Design the washable wiping surface of a floor robot, 100,000 a year. It hangs under a flat water tank whose outline is a 149 mm radius about the robot's centre, cut off at 132.5 mm to each side. In front it ends 45 mm behind the centre, where a plastic bead is sewn along its edge and slides into a channel. Two arcs of hook tape hold the rear; they are 14 mm wide at 134 mm radius, from 13.5 to 45 degrees either side of the rearmost point, measured to the centres of their round ends, which reach 7 mm further. Water drips on its back at two places, 48.5 mm to each side and 97 mm behind the centre. The gap to the floor is 3 mm under the tapes and 3.8 mm under the tank between them, and the load on the cloth should stay near 3 N.

The cloth has to spread water from two points, wipe evenly and survive washing. I use a microfibre fabric with a looped back, which the hook tape grips directly, so nothing else is sewn on at the rear.

It is 4 mm thick, more than either gap, so it touches the floor under the tapes and between them. Over about 21,000 mm² the 3 N is only some 140 Pa, which wipes lightly and adds little drag.

The outline stays 1 mm inside the tank's at the sides and rear, so the cloth doesn't catch on furniture. Where the sides meet the rear arc, the corners are rounded to 20 mm. The front edge is straight for sewing on the bead. A flat shape like this is cut from the roll with a steel-rule die. The die is heated, so that it fuses the polyester and polyamide fibres along the edge; cut cold, the sides and rear would fray and shed in the wash.

The model, in build123d:

```python
"""Mop cloth."""

from functools import cache
from build123d import *

TANK_R = 149
TANK_X = 132.5
CLOTH_T = 4
CHANNEL_Y = -45


def rect(x0, x1, y0, y1, r=0, mode=Mode.ADD):
    """A rectangle between its edges, with corner radius r."""
    with Locations(((x0 + x1) / 2, (y0 + y1) / 2)):
        if r:
            RectangleRounded(abs(x1 - x0), abs(y1 - y0), r, mode=mode)
        else:
            Rectangle(abs(x1 - x0), abs(y1 - y0), mode=mode)


@cache
def make_cloth():
    """Flat; the ribs of its pile are knitted into the fabric."""
    with BuildPart() as cloth:
        with BuildSketch():
            Circle(TANK_R - 1)
            rect(1 - TANK_X, TANK_X - 1, CHANNEL_Y, -160, mode=Mode.INTERSECT)
            fillet(vertices().group_by(Axis.Y)[0], 20)
            fillet(vertices().group_by(Axis.Y)[-1], 2)
        extrude(amount=CLOTH_T)
    return cloth.part


result = make_cloth()
```
